Each of the two trailing wheels of an indoor tow tractor needs a body between its tyre and its bearings. The tyre is a press-on polyurethane band on a steel ring, 152 mm outside, 76 mm wide, with a 110 mm bore. Two sealed ball bearings, 25 x 52 x 15, sit flush with the wheel's end faces and run on a fixed axle. Between them a spacer with a 43 mm collar keeps the inner rings apart, and the wheel body should hold that collar roughly central until the axle is pushed through. In a hard turn one wheel may carry nearly all the rear load, about 6.5 kN. It turns at 250 rpm at full speed. Floors are dry concrete. Production is 300 a year.

Everything here is round and shares one axis, so the hub is turned from ductile iron bar. A casting with a web would save some weight, but needs a pattern and still has to be turned at every seat.

The body is 76 mm wide, like the tyre. Its rim is 110.2 mm across, which gives the tyre 0.2 mm of press fit, and both edges taper over 2 mm to lead it on. The bearing seats are bored 51.98 mm and 15 mm deep, so the outer rings are held lightly tight and finish flush.

Between the seats the bore is 44 mm. This leaves a 4 mm shoulder for each outer ring and keeps the spacer's 43 mm collar central within 0.5 mm. The 29 mm of solid iron between bearing and tyre is far more than 6.5 kN needs, but hollowing it would only add work. Paint protects the bare faces.

CAD program (FreeCAD, mm):

```python
"""Rear hub."""

import FreeCAD as App
import Part
from FreeCAD import Vector

BALL_FIT, TYRE_FIT = 0.02, 0.2  # interference of the ball bearings in the hub (N7), and of the press-on tyre
BALLS = {"6003": (17, 35, 10, 22.8), "6004": (20, 42, 12, 27), "6005": (25, 47, 12, 32), "6205": (25, 52, 15, 33.6)}  # bore, outside, width, inner ring
REAR_W = 76
REAR_SEAT = 110


def turned(profile):
    """Revolves (radius, z) corners about the z axis."""
    points = [Vector(r, 0, z) for r, z in profile]
    face = Part.Face(Part.makePolygon(points + points[:1]))
    return face.revolve(Vector(0, 0, 0), Vector(0, 0, 1), 360)


HUB_END, HUB_SEAT = REAR_W / 2, REAR_W / 2 - BALLS["6205"][2]
HUB_RIM, HUB_BORE = (REAR_SEAT + TYRE_FIT) / 2, (BALLS["6205"][1] - BALL_FIT) / 2
REAR_HUB = [(26.5, -HUB_END), (54, -HUB_END), (HUB_RIM, 2 - HUB_END), (HUB_RIM, HUB_END - 2), (54, HUB_END), (26.5, HUB_END), (HUB_BORE, HUB_END - 0.5), (HUB_BORE, HUB_SEAT),
            (22, HUB_SEAT), (22, -HUB_SEAT), (HUB_BORE, -HUB_SEAT), (HUB_BORE, 0.5 - HUB_END)]

result = turned(REAR_HUB)
Part.show(result)
```
